Datum: the tilt axis at the camera's middle plane, x forward, z up, distances to the left, mm.

- Left half of a gimbal camera's case; it also carries one tilt bearing.
- Right half: rim from x -54 to 44, z ±31, corner radii 12 behind and 9 in front. Its lip stands 1 proud, 0.85 inside the edge. Bosses for 2.2 mm screws at (34, ±21) and (-43, ±20).
- Camera block: x -34 to 29, z ±22, side face at 15, M2 threads there at x 22 and -26. Lens barrel 28 across, forward to x 44. In front of it a glass window, 28 × 1.5, glued to both halves.
- Bearing 5 × 11 × 5 on the tilt axis, outer face at 36, slipped in with its pin.
- The yoke's inner face is at 39. Nothing may reach beyond 63 from the tilt axis.
- Under 5 N on the bearing.
- Rain, spray. 20,000 a year.

The case must be light, because the tilt motor swings it. I mould it in PC-ABS with 1.6 mm walls and a depth of 36 mm, which leaves 3 mm to the yoke. Its furthest corner turns at 58 mm.

The bearing's seat is 11.1 mm across and 5 mm deep, so the bearing slips in with glue and no press force reaches the plastic. Behind it a 9 mm recess, 1.4 mm deep, keeps the inner ring and pin free. A 1.6 mm floor closes the seat, so rain that passes the bearing stays out of the camera.

All screws enter from this side, through hollow bosses that sink their heads. Four run down to the joint and close the case. Two end at 15 mm and hold the camera block.

The rim has a step 1.2 mm deep that takes the other half's lip. In front, a half-round notch fits the lens, with a short hood round it.

These fits alone don't keep rain out. The lip has 0.15 mm of play in the step, the lens and window have 0.1 mm in the notch, and water in the open screw bosses can creep under the heads. So I fill both gaps with neutral-cure silicone of the alkoxy kind, because the oxime kind can crack PC-ABS. A bead goes into the notch before the camera block and the window do; the step, the rest of the lens barrel and the window's edge get theirs just before the case is closed. Each of the six screws has a bead under its head. To open the case for a repair, the silicone must be cut.

The model, in OpenSCAD:

```openscad
/*
Camera shell left.

The origin is the brief's, but here x runs forward, y down and z to the left.
*/

$fn = 96;
eps = 0.01;

WALL = 1.6;
CLEAR_D = 2.5;
WELL_D = 4.8;
GLUE = 0.1;
CAMERA = [[44, 31, 9], [-54, 31, 12]];  // corners at positive y, as [x, y, corner radius]
CAMERA_W = 36;
ZOOM_W = 15;
CAMERA_SCREWS = pairs([[34, 21], [-43, 20]]);
ZOOM_SCREWS = [[22, 0], [-26, 0]];
IDLER_BEARING = [5, 11, 5, 6.9];  // 685

// Each point and its twin on the other side of the centre line.
function pairs(points) = [for (p = points, side = [1, -1]) [p[0], side * p[1]]];

// The centres of a corner's arc and of its twin's.
function corner_centres(p) = pairs([[p[0] - sign(p[0]) * p[2], p[1] - p[2]]]);

// A boss or core pin that hangs from its root at height z and is d across at its tip.
module post(z, d, length, draft = 0.5) {
    translate([0, 0, z - length])
        cylinder(h = length, d1 = d, d2 = d + 2 * length * tan(draft));
}

module rod(z, d, length) {
    post(z, d, length, 0);
}

// Hollow bosses along z that sink the screws' heads under the outer face.
module screw_bosses(points, face, tip) {
    for (p = points)
        translate(p) post(face - 0.5, WELL_D + 2.4, face - tip - 0.5);
}

module screw_wells(points, face, tip) {
    depth = face - tip;
    for (p = points)
        translate(p) {
            post(face + eps, WELL_D, depth - WALL + eps);
            rod(face + eps, CLEAR_D, depth + 2 * eps);
        }
}

// Half the section of a drafted round corner, with its top edge filleted.
module corner_profile(r, h, fillet, below) {
    slope = atan(0.7 / h);
    x = r - ((h - fillet) * sin(slope) + fillet) / cos(slope);
    steps = $fn / 4;
    polygon([
        [0, -below],
        [r + below * tan(slope), -below],
        for (i = [0 : steps])
            let (a = slope + (90 - slope) * i / steps)
            [x + fillet * cos(a), h - fillet + fillet * sin(a)],
        [0, h]
    ]);
}

module camera_body(wall = 0, below = 0) {
    hull()
        for (p = CAMERA, c = corner_centres(p))
            translate(c)
                rotate_extrude()
                    corner_profile(p[2] - wall, CAMERA_W - wall, 5 - wall, below);
}

module lens_notch() {
    translate([CAMERA[0][0] - 4, 0, 0])
        rotate([0, 90, 0])
            cylinder(h = 9, d = 28 + 2 * GLUE);
}

module lens_hood() {
    front = CAMERA[0][0];
    rotate([90, 0, 90])
        rotate_extrude(angle = 180)
            polygon([[0, front - 1], [0, front + 2.5], [16, front + 2], [18.5, front - 1]]);
}

module camera_half() {
    difference() {
        union() {
            camera_body();
            lens_hood();
        }
        camera_body(WALL, eps);
        lens_notch();
    }
}

module silicone_step() {
    hull()
        for (p = CAMERA, c = corner_centres(p))
            translate([c[0], c[1], -eps])
                cylinder(h = 1.2 + eps, r1 = p[2] - 0.7, r2 = p[2] - 0.76);
}

difference() {
    union() {
        difference() {
            camera_half();
            // Silicone, not drawn, fills this step and the lens notch and lies under the screws' heads
            silicone_step();
        }
        post(CAMERA_W - 1, IDLER_BEARING[1] + 3.6, 7, 1);
        screw_bosses(CAMERA_SCREWS, CAMERA_W, 0);
        screw_bosses(ZOOM_SCREWS, CAMERA_W, ZOOM_W);
    }
    rod(CAMERA_W + eps, IDLER_BEARING[1] + GLUE, IDLER_BEARING[2] + eps);
    rod(CAMERA_W + eps, 9, IDLER_BEARING[2] + 1.4 + eps);
    screw_wells(CAMERA_SCREWS, CAMERA_W, 0);
    screw_wells(ZOOM_SCREWS, CAMERA_W, ZOOM_W);
}
```
